Design the rim that a flush hatch, 580 mm fore and aft by 800 across and 12 thick, screws down to, under a 12 mm deck panel with an opening 1 mm larger all round. Sixteen M6 × 25 countersunk screws lie on a rectangle of 542 × 762 mm about the hatch's centre, four along each short side and six along each long one, corners included; inboard of them a sponge gasket, 514 × 734 mm outside and 19 thick when free, stands on a ledge fixed under the rim and must be squeezed by about a quarter. A beam crosses 317 mm aft of the centre and another opening's edge lies 320 mm ahead; the boat may roll over, the bay can hold 25 mbar, and six rims are needed a year.

The rim's thickness is the gasket's working height. At 14 mm it squeezes the 19 mm sponge by 5 mm, or 26%, and the hatch seats hard on it, so nobody can overtighten the seal. It also gives the M6 screws 13 mm of thread below the 12 mm hatch.

Outside it measures 630 × 850 mm. That puts 24 mm under the deck panel all round for glue, and leaves 2 mm to the beam aft and 5 mm to the opening ahead. Inside it is 515 × 735 mm, half a millimetre clear of the gasket on every side.

I mill it in one piece from phenolic laminate, so there are no corner joints to leak. A laser would char the resin at this thickness and give off harmful fumes. Only the sixteen threads remain to be drilled and tapped.

The model, in FreeCAD:

```python
"""Service coaming. x runs forward and z up from the rim's underside; the hatch's centre is at x = 2120, y = 0."""

import math

import FreeCAD as App
import Part
from FreeCAD import Vector

FLUSH_COAMING = 14
FLUSH_LAP = 25
HATCH_CORNER = 20
SCREW_SET_IN = 19
GASKET_SET_IN = 33


def hatch_corners(hatch, set_in):
    x0, x1, half0, half1 = hatch[:4]
    slope = (half1 - half0) / (x1 - x0)
    port = [(x, half0 + slope * (x - x0) - set_in * math.hypot(1, slope)) for x in (x0 + set_in, x1 - set_in)]
    return [(x, -y) for x, y in port] + port[::-1]


def hatch_holes(hatch):
    along, between = hatch[6:]
    points = hatch_corners(hatch, SCREW_SET_IN)
    return [(a[0] + (b[0] - a[0]) * k / n, a[1] + (b[1] - a[1]) * k / n)
            for a, b, n in zip(points, points[1:] + points[:1], (along - 1, between + 1) * 2) for k in range(n)]


SERVICE_HATCH = (1830, 2410, 400, 400, FLUSH_COAMING, 6, 4, 4)  # to reach pumps, filters and the ducts' clamps with the mast in place


def holes(points, d, height):
    """Through holes along z."""
    return [Part.makeCylinder(d / 2, height, Vector(x, y, 0)) for x, y in points]


def outline(points, radius, height):
    """A polygon with rounded corners, extruded along z."""
    wire = Part.makePolygon([Vector(x, y, 0) for x, y in [*points, points[0]]])
    prism = Part.Face(wire).extrude(Vector(0, 0, height))
    corners = [e for e in prism.Edges if e.BoundBox.ZLength > height / 2]
    return prism.makeFillet(radius, corners)


hatch = SERVICE_HATCH
set_in = -FLUSH_LAP

ring = outline(hatch_corners(hatch, set_in), HATCH_CORNER, hatch[4])
ring = ring.cut(outline(hatch_corners(hatch, GASKET_SET_IN - 0.5), HATCH_CORNER, hatch[4]))
ring = ring.cut(holes(hatch_holes(hatch), hatch[5], hatch[4]))

result = ring
Part.show(result)
```
